- Holds a cemented doublet in a microscope objective and sets the aperture: 6.45 mm at the lens's front face.
- Datum: rear face of the cell in front, a flat ring of 6.7 to 7.98 mm diameter; distances run rearward.
- Lens barrel: 11 mm honed bore; the doublet must be centred in it.
- Doublet: biconvex, 8.5 mm diameter; front radius 29.3 mm, vertex at 0.44 mm; rear radius 8.66 mm, vertex at 4.94 mm; 0.3 mm bevel on the rear edge.
- Following cell: flat face at 3.3 mm, with a recess of 9.6 mm diameter and 1.3 mm depth. It is shifted up to 0.15 mm sideways during setting.
- About 40 N of clamp force, which must not reach the glass.
- 20,000 a year; no stray reflections.

A threaded retainer would need room that the next cell doesn't leave, so the lens is held by a burnished rim. That calls for ductile C260 brass, turned with seat and outside in one chucking, then blackened.

The doublet rests on a front ledge 0.62 mm thick. Its 6.45 mm bore is the aperture stop. The seat is 8.51 mm and the outside 10.99 mm, each with 0.01 mm of play.

The body is 3.3 mm long and passes the clamp to the next cell. The clamp enters through the ledge, so whether any of it reaches the lens is to be tested. Beyond it stands a rim with a 0.35 mm wall, turned straight and then rolled over the lens's bevel. It rises 0.93 mm into the 1.3 mm recess. At 9.21 mm outside it has 0.195 mm of room all round, so the next cell can still move its 0.15 mm.

The part in build123d (millimetres):

```python
"""Front doublet cell, its front face on z = 0 and its rear toward +z.

The tip is the objective's front end, BARREL_AT ahead of z = 0.
"""

import math
from itertools import accumulate
from build123d import *

CLOSE = 0.01  # play of a burnished lens in its cell, and of the cell in the honed bore
EDGE = 0.15
BARREL_AT = 4.5
CELL_BORE = 11
FACES = [(None, 0.3), (-1.62, 2.29), (-2, 0.1),  # 0-2 front lens, glass 517642 set in 883408
         (-11, 1.4), (-5.44, 0.8),  # 3-4 meniscus, 497816
         (29.3, 0.8), (6.82, 3.7), (-8.66, 0.2),  # 5-7 front doublet, 847238 and 593673
         (30.2, 0.8), (7.21, 2.5), (None, 0.2),  # 8-10 middle doublet, 847238 and 755523
         (5.68, 2), (11.6, 1.1), (17.8, 4), (1.91, 3.25),  # 11-14 triplet, 883408, 805254 and 847238
         (-2.35, 1), (-7.8, 2.2), (-4.27, 0)]  # 15-17 rear doublet, 603654 and 883408
GLASS_AT = 0.05  # the metal tip meets the slide before the glass does
RADIUS = [radius for radius, _ in FACES]
VERTEX_AT = list(accumulate((gap for _, gap in FACES), initial=GLASS_AT))
LENS_BEVEL = 0.3
POLISHED_D = {3: 5.4, 14: 3.2, 15: 3.9}  # hollow faces have a flat land outside this diameter
RIM_WALL, RIM_FREE, RIM_CURL, RECESS_D, LEDGE = 0.35, 0.4, 0.55, 9.6, 0.8  # burnished rims and the room for them
PUPIL_D = 6.45  # the front doublet's black ledge is the aperture stop for NA 1.25
GROUPS = {"front doublet": (5, 7, 8.5, PUPIL_D), "middle doublet": (8, 10, 8.5, 7.9),  # first and last face, diameter, clear bore
          "triplet": (11, 14, 8.5, 7.9), "rear doublet": (15, 17, 7, 5)}


def face_at(n, d):
    """How far lens face n lies behind the tip at diameter d."""
    r, height = RADIUS[n], min(d, POLISHED_D.get(n, d)) / 2
    return VERTEX_AT[n] + (r * (1 - math.sqrt(1 - (height / r) ** 2)) if r else 0)


def cell_end(group):
    _, last, d, _ = GROUPS[group]
    return round(face_at(last, d - 2 * LENS_BEVEL) - LENS_BEVEL - RIM_FREE, 1)


CELL_AT = dict(zip(GROUPS, [BARREL_AT, *map(cell_end, GROUPS)]))


def ledge_depth(group):
    first, _, _, clear = GROUPS[group]
    return face_at(first, clear) - CELL_AT[group]


def recess_depth(group):
    return round(ledge_depth(group) - LEDGE, 1)


def rod(d, z0, z1, mode=Mode.ADD):
    with Locations((0, 0, (z0 + z1) / 2)):
        Cylinder(d / 2, z1 - z0, mode=mode)


def bore(d, z0, z1):
    rod(d, z0, z1, Mode.SUBTRACT)


def section(*corners):
    """A half section to revolve, from (diameter, z) corners."""
    with BuildSketch(Plane.XZ) as sketch:
        with BuildLine():
            Polyline(*[(d / 2, z) for d, z in corners], close=True)
        make_face()
    return sketch.sketch


def rims(piece, *places):
    """The round edges at these (diameter, z) places."""
    return [e for e in piece.edges().filter_by(GeomType.CIRCLE)
            if any(math.dist((2 * e.radius, e.arc_center.Z), place) < 0.001 for place in places)]


burnished = True
group = "front doublet"
outside = CELL_BORE - CLOSE
burnished = burnished

_, last, d, clear = GROUPS[group]
front, seat = CELL_AT[group], d + CLOSE
length, ledge = cell_end(group) - front, ledge_depth(group)
knee, rim = face_at(last, d - 2 * LENS_BEVEL) - front - LENS_BEVEL - CLOSE / 2, seat + 2 * RIM_WALL
with BuildPart() as p:
    rod(outside, 0, length)
    rod(rim, length, knee + (0 if burnished else RIM_CURL))
    bore(clear, 0, ledge)
    bore(seat, ledge, knee + 1)
    if recess_depth(group) > 0:
        bore(RECESS_D, 0, recess_depth(group))
    if burnished:
        lip, lean = seat - 2 * LENS_BEVEL, RIM_WALL * math.sqrt(0.5)
        revolve(section((seat, knee), (rim, knee), (rim, knee + 2 * lean - RIM_WALL), (lip + 2 * lean, knee + LENS_BEVEL + lean), (lip, knee + LENS_BEVEL)), Axis.Z)
    chamfer(rims(p, (outside, 0), (outside, length), (RECESS_D, 0)), EDGE)  # only the outside edges here, as this cell's thin ledge leaves no depth for a recess

result = p.part
```
